This link carries a robot's elbow from its shoulder. Datum: the shoulder axis, y along it, z towards the parallel elbow axis at z=870.

Shoulder reducer: output face y=152, spigot 130 × 5, eighteen M12 on 230. Its fixed case, 320 across, reaches y=120; its flange, 366 across, ends at y=66, with the screw heads sunk in it.
Elbow reducer: output face y=177, spigot 80 × 5, ten M12 on 146. Its 250 mm flange turns with the elbow, whose face is at y=112.
Peak torques: 9,200 and 2,940 N m.

Rubber buffers, 40 across, stop the link at x=−93, y=125, z=288 and x=145, y=122, z=165. A 30 mm pin in the elbow, ending at y=119, must stop at x=157, z=889 and x=−22, z=1,026.

A 28 mm cable bundle runs along the far side under a cover, then through the elbow axis. The shoulder reducer is greased through the turret that holds it, the elbow reducer through the elbow. Make 1,500 a year; only a router with light cuts takes the length.

Stiffness decides the material: aluminium of the same section would bend more than twice as far as ductile iron. Sand casting round a core gives a closed box with a bell at each end. At the waist the box is 172 × 87 mm with 9 mm walls. Its section modulus is about 180 cm³, so 9,200 N m gives about 50 MPa.

The shoulder bell reaches back over the reducer case to y=72, 6 mm clear of the reducer's flange. Both reducer seats face the same way, so the router bores them in one set-up and the axes come out parallel. The M12 bolts enter from the far side, with 15 mm of iron under their heads.

A 55 mm wide channel in the far side takes the cables, beside a milled land for the cover. A cast lug meets the front buffer. Two more, hollowed to the 30 mm pin, stop the elbow. Ports in the hubs would reach no grease. Two at x=±85 would end on the shoulder reducer's closed output face, where a grease gun could force grease into the bolted joint; one at z=974, 104 mm from the elbow axis, would open outside the elbow reducer's 180 mm carrier and its seal. So the link has none, and takes no grease plugs.

The part in FreeCAD (millimetres):

```python
"""Lower arm."""

import FreeCAD as App
import Part
from FreeCAD import Vector
import math

ARM_LENGTH = 870
TRAVEL = {"J1": (-180, 180), "J2": (-90, 135), "J3": (-190, 75), "J4": (-360, 360), "J5": (-125, 125), "J6": (-360, 360)}
OVERRUN = 2  # J1, J2 and J3 meet their stops so far past their travel
DRAFT, STOCK = 1.5, 3
SLOPE = math.tan(math.radians(DRAFT))
PITCH = {3: 0.5, 4: 0.7, 5: 0.8, 6: 1, 8: 1.25, 10: 1.5, 12: 1.75, 16: 2}
CLEARANCE = {3: 3.4, 4: 4.5, 5: 5.5, 6: 6.6, 8: 9, 10: 11, 12: 13.5, 16: 17.5}
DRILL_POINT = 140
NOTCH = dict(wide=6, deep=4, long=5)  # a blade gauge drops into the two notches across a joint when it stands at zero


def polar(radius, angle, centre=(0, 0)):
    return centre[0] + radius * math.cos(math.radians(angle)), centre[1] + radius * math.sin(math.radians(angle))


def bolt_circle(diameter, count, first=0, centre=(0, 0)):
    return [polar(diameter / 2, first + 360 * k / count, centre) for k in range(count)]


def oblong(a0, a1, b0, b1, radius=0):
    """Corners (a, b, radius) of a rectangle, anticlockwise."""
    return [(a0, b0, radius), (a1, b0, radius), (a1, b1, radius), (a0, b1, radius)]


def both_sides(points):
    return [(side * a, b) for a, b in points for side in (-1, 1)]


J2_REDUCER = dict(carrier=280, length=112, spigot=130, out_bolts=bolt_circle(230, 18))
J3_REDUCER = dict(carrier=180, length=65, spigot=80, out_bolts=bolt_circle(146, 10, 18), hollow=50)
J2_SEAT = 40
ARM_PARTING, ARM_BACK, ARM_WALL = 138, 205, 9
J2_RIM, J2_HUB_BACK, J2_HUB_RADIUS = 72, 180, 180
J3_SEAT, J3_RIM, J3_HUB_RADIUS = 112, 119, 139
J2_FACE, J3_FACE = J2_SEAT + J2_REDUCER["length"], J3_SEAT + J3_REDUCER["length"]
BEAM_ROWS = [(40, 140, 80, 168), (100, 126, 79, 170), (160, 112, 81, 177), (220, 100, 91, 197), (280, 93, 105, 208), (340, 89, 116, 208), (400, 87, 121, 208),
             (460, 86, 121, 208), (520, 86, 121, 208), (580, 87, 121, 208), (640, 91, 121, 208), (700, 100, 121, 208), (760, 112, 121, 207), (820, 124, 122, 200)]  # z, half width, near y, far y
LUG_CORNERS = [(40, 90, 8), (146, 90, 8), (142, 262, 10), (40, 268, 8)]
CHANNEL_HALF, CHANNEL_FLOOR, CHANNEL_SPAN = 27, 160, (186, 722)
ARM_COVER_SCREWS = both_sides([(49, z) for z in (360, 530, 700, ARM_LENGTH)])
ARM_EARTH_SCREW, ARM_EARTH_SEAT = (0, 520), 166
J3_STOP = dict(d=30, circle=158, angle=175, lug=40, lug_span=(110, 152))  # a pin in the elbow's flank, between two lugs on the arm's hub
NOTCH_ANGLE = {"J2": -30, "J3": 200}
BRACKET = dict(holes=((-10, -2), (10, -2)))
ARM_TIES = ((240, 167), (410, 163))
GROMMET = dict(thick=12)
GROOVE = dict(at=342, half=35, play=1.5)  # across the arm's cable channel


def level(axis, at, point):
    """A point of the plane square to an axis; its coordinates are the two other axes, in their order."""
    return {"Y": Vector(point.x, at, point.y), "Z": Vector(point.x, point.y, at)}[axis]


def corner_turns(corners):
    """For each corner of an outline: the ways in and out, the angle between them, and the way that halves it to the left."""
    points = [Vector(corner[0], corner[1], 0) for corner in corners]
    for k, tip in enumerate(points):
        before, after = (tip - points[k - 1]).normalize(), (points[(k + 1) % len(points)] - tip).normalize()
        yield tip, before, after, math.atan2(before.cross(after).z, before.dot(after)), Vector(-before.y - after.y, before.x + after.x, 0).normalize()


def moved_in(corners, inset):
    """The corners (a, b, radius) of an anticlockwise outline whose sides are moved in."""
    moved = []
    for corner, (tip, _, _, bend, inward) in zip(corners, corner_turns(corners)):
        point = tip + inward * (inset / math.cos(bend / 2))
        radius = max(corner[2] - math.copysign(1, bend) * inset, 1) if corner[2:] and corner[2] else 0
        moved.append((point.x, point.y, radius))
    return moved


def corner_arcs(corners):
    """Start, middle, end and signed radius of each round corner."""
    arcs = []
    for (*_, radius), (tip, before, after, bend, inward) in zip(corners, corner_turns(corners)):
        leg, signed = radius * math.tan(abs(bend) / 2), math.copysign(radius, bend)
        arcs.append((tip - before * leg, tip + inward * (signed * (1 / math.cos(bend / 2) - 1)), tip + after * leg, signed))
    return arcs


def outline(corners, axis="Z", at=0, inset=0):
    """A wire of straight sides and round corners."""
    arcs = [(*(level(axis, at, point) for point in points), radius) for *points, radius in corner_arcs(moved_in(corners, inset))]
    edges = []
    for k, (start, middle, end, radius) in enumerate(arcs):
        edges.append(Part.LineSegment(arcs[k - 1][2], start).toShape())
        if radius:
            edges.append(Part.Arc(start, middle, end).toShape())
    return Part.Wire(edges)


def prism(axis, corners, low, high, inset=0, parting=None, rounds=(0, 0)):
    """An outline extruded along an axis, with draft away from a parting and radii on its low and high edges."""
    way = level(axis, 1, Vector(0, 0, 0))
    if parting is None:
        block = Part.Face(outline(corners, axis, low, inset)).extrude(way * (high - low))
    else:
        stations = [low, parting, high] if low < parting < high else [low, high]
        block = Part.makeLoft([outline(corners, axis, at, inset + abs(at - parting) * SLOPE) for at in stations], True, True)
    for end, radius in zip((0, -1), rounds):
        if radius:
            face = sorted(block.Faces, key=lambda f: f.CenterOfMass.dot(way))[end]
            block = block.makeFillet(radius, face.Edges)
    return block


def revolved(profile, centre=(0, 0)):
    """A profile of (radius, station, corner radius) turned about an axis along y."""
    body = Part.Face(outline(profile)).revolve(Vector(0, 0, 0), Vector(0, 1, 0), 360)
    return body.translated(Vector(centre[0], 0, centre[1]))


def pin(centre, diameter, root, tip, draft=0):
    """A round boss or plug that narrows by draft from its root to its tip."""
    return revolved([(0, root), (diameter / 2 + abs(tip - root) * math.tan(math.radians(draft)), root), (diameter / 2, tip), (0, tip)], centre)


class Side:
    """A machined side of a piece: its faces, seats, holes and threads, in the order in which they are cut."""

    def __init__(self, way):
        self.up, self.cutters = int(way[0] + "1"), []

    def sink(self, profile, points):
        self.cutters += [revolved(profile, point) for point in points]

    def face(self, corners, at, stock=STOCK):
        """A flat face within an outline."""
        self.cutters.append(prism("Y", corners, *sorted((at, at + self.up * (stock + 1)))))

    def notch(self, axis, radius, top, centre=(0, 0)):
        """The zero notch of an axis, in a rim."""
        start, end = [level("Y", top - NOTCH["long"], Vector(*polar(r, NOTCH_ANGLE[axis], centre), 0))
                      for r in (radius + NOTCH["wide"], radius - NOTCH["deep"] + NOTCH["wide"] / 2)]
        along = (end - start).normalize() * (NOTCH["wide"] / 2)
        across = along.cross(Vector(0, 1, 0))
        slot = Part.Wire([
            Part.LineSegment(start + across, end + across).toShape(),
            Part.Arc(end + across, end + along, end - across).toShape(),
            Part.LineSegment(end - across, start - across).toShape(),
            Part.Arc(start - across, start - along, start + across).toShape(),
        ])
        self.cutters.append(Part.Face(slot).extrude(Vector(0, 2 * NOTCH["long"], 0)))

    def bore(self, d, top, floor, points=((0, 0),), fit=False):
        """A round seat with a flat floor; one that fits has a lead-in."""
        lead = 0.6 * fit
        mouth = [(d / 2 + lead, top), (d / 2, top - self.up * lead)] if fit else []
        self.sink([(0, top + self.up), (d / 2 + lead, top + self.up), *mouth, (d / 2, floor), (0, floor)], points)

    def drill(self, points, d, top, floor):
        tip = floor - self.up * d / 2 / math.tan(math.radians(DRILL_POINT / 2))
        self.sink([(0, top + self.up), (d / 2, top + self.up), (d / 2, floor), (0, tip)], points)

    def tap(self, points, size, top, depth):
        pitch = PITCH[size]
        core, end, floor = round(size - pitch, 1), top - self.up * depth, top - self.up * (depth + 2 * pitch)
        tip = floor - self.up * core / 2 / math.tan(math.radians(DRILL_POINT / 2))
        self.sink([(0, top + self.up), (size / 2, top + self.up), (size / 2, end), (core / 2, end), (core / 2, floor), (0, tip)], points)


def pipe_bore(reducer):
    return reducer["hollow"] - 6


def shifted(points, by):
    return [(point[0] + by[0], point[1] + by[1]) for point in points]


def beam(rows, wall=0):
    """The lower arm's box section: flat on both faces, widest at the parting."""
    sections = []
    for z, half, near, far in rows:
        corners = [(2 - half, near, 10), (half - 2, near, 10), (half, ARM_PARTING), (half - 9, far, 14), (9 - half, far, 14), (-half, ARM_PARTING)]
        sections.append(outline(corners, "Z", z, wall))
    return Part.makeLoft(sections, True, False, False, 8)


J3_LUGS = [(App.Placement(Vector(0, 0, ARM_LENGTH), App.Rotation(Vector(0, 1, 0), limit + side * OVERRUN - J3_STOP["angle"])), side)
           for limit, side in zip(TRAVEL["J3"], (-1, 1))]


def j3_lugs():
    """Each is hollowed to the elbow's stop pin, and stands clear of the elbow's round housing."""
    stop, (near, far) = J3_STOP, J3_STOP["lug_span"]
    lugs = []
    for place, side in J3_LUGS:
        corners = oblong(J3_HUB_RADIUS - 20, stop["circle"] + 20, *sorted((-side * 8, -side * (8 + stop["lug"]))), 4)
        lug = prism("Y", corners, near, far, parting=ARM_PARTING)
        lug = lug.cut([pin((stop["circle"], 0), stop["d"], end, ARM_PARTING, DRAFT) for end in (near - 1, far + 1)])
        lugs.append(lug.transformed(place.toMatrix()))
    return Part.makeCompound(lugs).cut(pin((0, ARM_LENGTH), 2 * J3_HUB_RADIUS + 6, near - 1, J3_RIM + 1, DRAFT))


def lower_arm_casting():
    elbow, parting = (0, ARM_LENGTH), ARM_PARTING
    channel = oblong(-CHANNEL_HALF, CHANNEL_HALF, *CHANNEL_SPAN, 14)
    outside = beam(BEAM_ROWS)
    outside = outside.fuse(revolved([(0, J2_RIM - STOCK), (J2_HUB_RADIUS - 2, J2_RIM - STOCK), (J2_HUB_RADIUS, parting),
                                     (J2_HUB_RADIUS - 20, J2_HUB_BACK, 16), (0, J2_HUB_BACK)]))
    outside = outside.fuse(revolved([(0, J3_RIM - STOCK), (J3_HUB_RADIUS - 1, J3_RIM - STOCK), (J3_HUB_RADIUS, parting),
                                     (J3_HUB_RADIUS - 10, ARM_BACK + 4, 18), (0, ARM_BACK + 4)], elbow))
    outside = outside.fuse(prism("Y", LUG_CORNERS, 86, 158, parting=parting, rounds=(5, 5)))
    outside = outside.fuse(j3_lugs())
    outside = outside.cut(prism("Y", channel, CHANNEL_FLOOR, ARM_BACK + 10, inset=-2, parting=ARM_BACK + 10, rounds=(4, 0)))
    groove = oblong(-GROOVE["half"], GROOVE["half"], GROOVE["at"] - GROOVE["play"], GROOVE["at"] + GROMMET["thick"] + GROOVE["play"], 3)
    outside = outside.cut(prism("Y", groove, CHANNEL_FLOOR, ARM_BACK + 10, parting=ARM_BACK + 10))
    for z, seat in ARM_TIES:
        outside = outside.fuse(prism("Y", oblong(-14, 14, z - 20, z + 20, 6), CHANNEL_FLOOR - 2, seat + 2, parting=CHANNEL_FLOOR - 2))
    outside = outside.fuse(pin(ARM_EARTH_SCREW, 18, CHANNEL_FLOOR - 2, ARM_EARTH_SEAT + 2, 5))

    room = beam(BEAM_ROWS, ARM_WALL)
    room = room.common(prism("Y", oblong(-150, 150, 200, 716), 0, ARM_BACK - 14))
    room = room.cut(prism("Y", oblong(-CHANNEL_HALF - 10, CHANNEL_HALF + 10, 150, 750), CHANNEL_FLOOR - 10, ARM_BACK))
    room = room.fuse(prism("Z", oblong(-45, 45, 108, 146, 10), 120, 210))
    room = room.fuse(prism("Z", oblong(-50, 50, 131, 149, 6), 700, 770))
    room = room.fuse(revolved([(0, 25), (163, 25), (165, J2_RIM - STOCK), (163, 124, 4), (149, 132, 4), (148, J2_FACE - STOCK), (0, J2_FACE - STOCK)]))
    room = room.fuse(revolved([(0, 70), (127, 70), (129, J3_RIM - STOCK), (128, 148, 3), (113, 156, 4), (112, J3_FACE - STOCK), (0, J3_FACE - STOCK)], elbow))
    return outside, room


def make_lower_arm():
    outside, room = lower_arm_casting()
    elbow = (0, ARM_LENGTH)
    arm = outside.cut(room)

    # reducer seats
    near = Side("-Y")
    near.face(oblong(-45, 45, -J2_HUB_RADIUS - 21, 2 - J2_HUB_RADIUS, 11), ARM_PARTING + 1, stock=ARM_PARTING - J2_RIM + 4)  # where the gate was
    for axis, centre, reducer, rim, seat, radius in (("J2", (0, 0), J2_REDUCER, J2_RIM, J2_FACE, J2_HUB_RADIUS), ("J3", elbow, J3_REDUCER, J3_RIM, J3_FACE, J3_HUB_RADIUS)):
        near.bore(2 * radius + 4, rim - STOCK, rim, [centre])
        near.bore(reducer["carrier"] + 6, seat - STOCK, seat, [centre])
        near.bore(reducer["spigot"], seat, seat + 6, [centre], fit=True)
        near.notch(axis, radius - 1, rim, centre)
        near.drill(shifted(reducer["out_bolts"], centre), CLEARANCE[12], seat, seat + 17)

    # cover land and bolt seats
    far = Side("+Y")
    far.bore(20, J2_HUB_BACK + 3, J2_FACE + 15, J2_REDUCER["out_bolts"])
    far.face(oblong(-63, 63, 330, ARM_LENGTH + 69, 26), ARM_BACK, stock=5)
    far.bore(pipe_bore(J3_REDUCER), ARM_BACK, J3_FACE + 5, [elbow])
    far.bore(20, ARM_BACK + 4, J3_FACE + 15, shifted(J3_REDUCER["out_bolts"], elbow))
    far.tap(ARM_COVER_SCREWS, 5, ARM_BACK, 10)
    far.bore(20, ARM_EARTH_SEAT + 2, ARM_EARTH_SEAT, [ARM_EARTH_SCREW])
    far.tap([ARM_EARTH_SCREW], 6, ARM_EARTH_SEAT, 9)
    for z, seat in ARM_TIES:
        far.face(oblong(-19, 19, z - 25, z + 25, 11), seat, stock=2)
        far.tap([(y, z + x) for x, y in BRACKET["holes"]], 5, seat, 10)
    return arm.cut(near.cutters + far.cutters).removeSplitter()


result = make_lower_arm()
Part.show(result)
```
